A motor driver chip in a small robot car stands upright on its board and needs cooling without a fan. Datum: board's top face, in the plane of the chip's metal tab, on its centre line; y points away from the chip, z up, in mm.

- The tab is 20 wide and 1.6 thick, reaches z 21.5, and has a 3.7 hole at z 18.5.
- The board is 1.6 thick and ends at y 6.9. It offers 3.2 holes at x ±8.4, y 2.75.
- Screws in stock: M3 x 6.
- The board's screw heads, 5.5 across, stand at x ±18.5, y 3.9; motor leads pass beyond x ±18. A deck lies overhead at z 35, and the one that carries the board lies below, its top at z -4.6. Behind, 30 is free.
- Heat: 1.5 W while driving, 10 W for up to a minute when the wheels are held. The driver cuts out at 72 °C; the room may reach 35 °C.
- The chip's weight and any knock must not hang on its solder joints.

We need 30,000 a year.

Air has to rise past the fins by itself, so they stand upright, and a comb of constant section suits an aluminium extrusion sawn to 28 mm. That covers the whole tab and leaves 7 mm under the deck.

The comb is 29.8 mm wide and 22 mm deep. Only its first 6.9 mm rest on the board; the other 15.1 mm overhang the edge, so air enters from below, through the 4.6 mm gap over the lower deck. Six fins taper from 1.8 to 1.2 mm and give about 65 cm². At 10 W/m²K, 1.5 W warms them by 23 K, to 58 °C in the hottest room. The 23 g of metal stores about 20 J/K, so 10 W takes over a minute to lift it from 35 to 72 °C. After a run in the hottest room it takes only about half a minute, and the cut-out then acts.

An even number of fins leaves the centre line free for the tab's M3 hole. The 5.6 mm pitch puts a fin behind each of the two threads in the foot, where the 5 mm base alone would be thin. These two screws take knocks off the chip's legs.

CAD program (build123d, mm):

```python
"""Heat sink. It stands on the driver board, held by two screws from below; the fins overhang the board's edge, so that air rises through them."""

from build123d import *

M3_CORE = 2.5
M3_LEAD_IN = 3.4
M3_CORE_EXTRA = 1.5
M3_POINT = 0.75
SIDES = (1, -1)
BRIDGE_HOLE_Z = 18.5
SINK_DEPTH, SINK_H, SINK_BASE, FINS, FIN_PITCH, FIN_ROOT, FIN_TIP = 22, 28, 5, 6, 5.6, 1.8, 1.2
SINK_W = (FINS - 1) * FIN_PITCH + FIN_ROOT
SINK_FEET, SINK_THREAD = [(side * 1.5 * FIN_PITCH, 2.75) for side in SIDES], 6


def row(count, pitch):
    return [(k - (count - 1) / 2) * pitch for k in range(count)]


def tapped_m3(depth):
    """The room of a blind M3 hole that goes down from z = 0: lead-in, thread, core hole and drill point."""
    with BuildPart() as hole:
        with BuildSketch(Plane.XZ):
            mouth, core, floor = M3_LEAD_IN / 2, M3_CORE / 2, -depth - M3_CORE_EXTRA
            Polygon((0, 0), (mouth, 0), (1.5, 1.5 - mouth), (1.5, -depth), (core, -depth), (core, floor), (0, floor - M3_POINT), align=None)
        revolve(axis=Axis.Z)
    return hole.part


def sink_section():
    """The heat sink's comb: the chip lies on y = 0."""
    points = [(-SINK_W / 2, 0), (SINK_W / 2, 0)]
    for x in reversed(row(FINS, FIN_PITCH)):
        points += [(x + FIN_ROOT / 2, SINK_BASE), (x + FIN_TIP / 2, SINK_DEPTH), (x - FIN_TIP / 2, SINK_DEPTH), (x - FIN_ROOT / 2, SINK_BASE)]
    return points


with BuildPart() as sink:
    with BuildSketch():
        Polygon(*sink_section(), align=None)
    extrude(amount=SINK_H)
    with Locations(Location((0, 0, BRIDGE_HOLE_Z), (90, 0, 0))):  # M3, for the tab of a Multiwatt 15 case
        CounterSinkHole(1.5, M3_LEAD_IN / 2, SINK_BASE + 1, counter_sink_angle=90)
    with Locations(*[Location((x, y, 0), (180, 0, 0)) for x, y in SINK_FEET]):
        add(tapped_m3(SINK_THREAD), mode=Mode.SUBTRACT)

result = sink.part
```
